Design the rear cover of a servo motor. It protects the encoder and carries the signal connector on top.

Datum: shaft axis and the motor's rear face.
- On that face: a pilot 62.6 mm across and 2.5 mm high, and four M4 threads on a 40.5 mm radius at 45, 135, 225 and 315 degrees. A 1 mm gasket goes between and must end up 0.8 mm thick. The M4 threads run through into the motor, so each screw has a sealing washer 7 mm across under its head.
- Inside: the encoder and its posts need 61 mm diameter; loose leads reach 43 mm back.
- Connector: centred 29 mm behind the face, flange 38.1 mm square, four M3 screws on a 29.4 mm square. Its 25.4 mm tail and solder cups hang 10 mm below the flange.

The cover may end 73 mm behind the face. It must keep out dust and water jets and survive pulls on the plug. 10,000 a year.

Round room, flat connector seat and screw ears in one sealed piece suit a die casting, and 10,000 a year pays for the die. I use A380 with 2.6 mm walls, drawn along the shaft axis with 1 degree of draft outside and 1.3 inside. The mouth is 63.2 mm for the pilot, and the far end still clears 61 mm. The cover ends 49 mm behind the motor's face.

A neck 41 mm wide at the mouth rises to the connector's seat, 48 mm above the axis, so the solder cups stay well clear of the encoder. The seat is cast with stock and milled flat, then opened to 27 mm.

Its wall is 4 mm, too thin for blind M3 threads. A rail under each screw row thickens it to 7.4 mm, and the holes end at 6.7 mm, so no water gets in by them.

Lands 0.8 mm high round the four M4 holes stop the ears and set the gasket's squeeze. The round part has 21 low ribs.

CAD program (CadQuery, mm):

```python
"""Encoder cover.

The origin lies on the shaft axis at the cover's mouth, 0.8 mm behind the motor's rear face; +Z points to the motor and +Y up to the connector.
Sizes called ..._Z are places along the shaft, counted from the mounting face at the motor's front.
"""

from math import cos, radians, sin, tan
import cadquery as cq

DRAFT, CORE_DRAFT = 1, 2
TAP_DRILL = {2: 1.6, 2.5: 2.05, 3: 2.5, 4: 3.3, 6: 5}
DRILL_POINT = 140
HOUSING_REAR_Z = -157.5
CAST_FILLET = 1
REAR_T = 9.5
COVER_SCREW_R, COVER_SCREW_ANGLES = 40.5, (45, 135, 225, 315)
GASKET_GAP = 0.8
COVER_LAND = 7.6
COVER_Z, COVER_END_Z = HOUSING_REAR_Z - REAR_T - GASKET_GAP, -216
COVER_L = COVER_Z - COVER_END_Z
COVER_R, COVER_WALL, COVER_FOOT, COVER_EAR = 34.2, 2.6, (38, 4), 6.5
COVER_SEAT_W, COVER_SEAT_H = 41, 48
COVER_SEAT_T, COVER_SEAT_HOLE, COVER_RAIL = 4, 27, (12.6, 3.4)  # a rail under each row of screws keeps their holes blind
COVER_RIBS, COVER_RIB_PITCH, COVER_RIB_W, COVER_RIB_R = 21, 13.4, 3.4, 35.8
SIGNAL_Z = -196
SHELL_HOLES = 29.4
SHELL_THREAD = (5.4, 6.2)


def polar(r, angle):
    return (r * cos(radians(angle)), r * sin(radians(angle)))


def rearward(z=0):
    """A workplane that faces away from the shaft end."""
    return cq.Workplane(cq.Plane((0, 0, z), (-1, 0, 0), (0, 0, -1)))


def drafted(sketch, length, taper):
    """A solid that runs rearward from z = 0 and narrows by its draft."""
    mouth = sketch.reset().faces().val().outerWire()
    end = mouth.offset2D(-length * tan(radians(taper)), "intersection")[0]
    end = end.moved(cq.Location((0, 0, -length)))
    return cq.Workplane(obj=cq.Solid.makeLoft([mouth, end], True))


def tapped_hole(d, thread, drilled):
    """A blind tapped hole that runs down from z = 0."""
    core = TAP_DRILL[d] / 2
    return (
        cq.Workplane("XZ")
        .polyline([(0, 0), (d / 2, 0), (d / 2, -thread), (core, -thread), (core, -drilled), (0, -drilled - core / tan(radians(DRILL_POINT / 2)))])
        .close()
        .revolve(360, (0, 0), (0, 1))
    )


COVER_SCREWS = [polar(COVER_SCREW_R, a) for a in COVER_SCREW_ANGLES]
SHELL_SCREWS = [(x * SHELL_HOLES / 2, y * SHELL_HOLES / 2) for x in (-1, 1) for y in (-1, 1)]


def keyhole(r, width, height, corner):
    """A circle with a rectangle that rises from it."""
    return (
        cq.Sketch()
        .circle(r)
        .push([(0, height / 2)])
        .rect(width, height)
        .reset()
        .clean()
        .vertices()
        .fillet(corner)
    )


def cover_foot():
    return (
        cq.Sketch()
        .circle(COVER_FOOT[0])
        .push([(0, COVER_SEAT_H / 2)])
        .rect(COVER_SEAT_W + 5, COVER_SEAT_H)
        .reset()
        .push(COVER_SCREWS)
        .circle(COVER_EAR)
        .reset()
        .clean()
        .vertices()
        .fillet(1.5)
    )


def cover_room():
    side, top, (rail, drop) = COVER_SEAT_W / 2 - COVER_WALL, COVER_SEAT_H - COVER_SEAT_T, COVER_RAIL
    right = [(side, 0), (side, top - drop), (rail, top - drop), (rail - drop, top)]
    return (
        cq.Sketch()
        .circle(COVER_R - COVER_WALL)
        .polygon([*right, *[(-x, y) for x, y in reversed(right)], right[0]])
        .reset()
        .clean()
        .vertices()
        .fillet(2.5)
    )


def cover_inside():
    return drafted(cover_room(), COVER_L - COVER_WALL, 1.3).faces("<Z").edges().fillet(CAST_FILLET)


def cover_ribs():
    rib = drafted(cq.Sketch().slot(1.4, COVER_RIB_W), COVER_L, DRAFT).val()
    return (
        cq.Workplane("XY")
        .polarArray(COVER_RIB_R - COVER_RIB_W / 2 - 0.7, 270 - COVER_RIB_PITCH * (COVER_RIBS - 1) / 2, COVER_RIB_PITCH, COVER_RIBS, fill=False)
        .eachpoint(lambda loc: rib.moved(loc), True)
    )


def cover_body():
    """The encoder cover as cast, with stock on the receptacle's seat."""
    lands = cq.Workplane("XY").pushPoints(COVER_SCREWS).circle(COVER_LAND / 2).extrude(GASKET_GAP)
    screw_holes = rearward(GASKET_GAP).pushPoints(COVER_SCREWS).circle(2.4).extrude(GASKET_GAP + COVER_FOOT[1], taper=CORE_DRAFT)
    return (
        drafted(keyhole(COVER_R, COVER_SEAT_W, COVER_SEAT_H + 1.2, 1), COVER_L, DRAFT)
        .union(cover_ribs())
        .union(drafted(cover_foot(), COVER_FOOT[1], CORE_DRAFT))
        .cut(cover_inside())
        .union(lands)
        .cut(screw_holes)
    )


COVER_SEAT = cq.Plane((0, COVER_SEAT_H, SIGNAL_Z - COVER_Z), (1, 0, 0), (0, 1, 0))

seat_stock = cq.Workplane(COVER_SEAT).rect(2 * COVER_SEAT_H, 2 * COVER_SEAT_H).extrude(5)
seat_hole = cq.Workplane(COVER_SEAT).circle(COVER_SEAT_HOLE / 2).extrude(-COVER_SEAT_T - COVER_RAIL[1] - 2)
shell_hole = tapped_hole(3, *SHELL_THREAD).val()
shell_holes = cq.Workplane(COVER_SEAT).pushPoints(SHELL_SCREWS).eachpoint(lambda loc: shell_hole.moved(loc), True)

result = cover_body().cut(seat_stock).cut(seat_hole).cut(shell_holes)
```
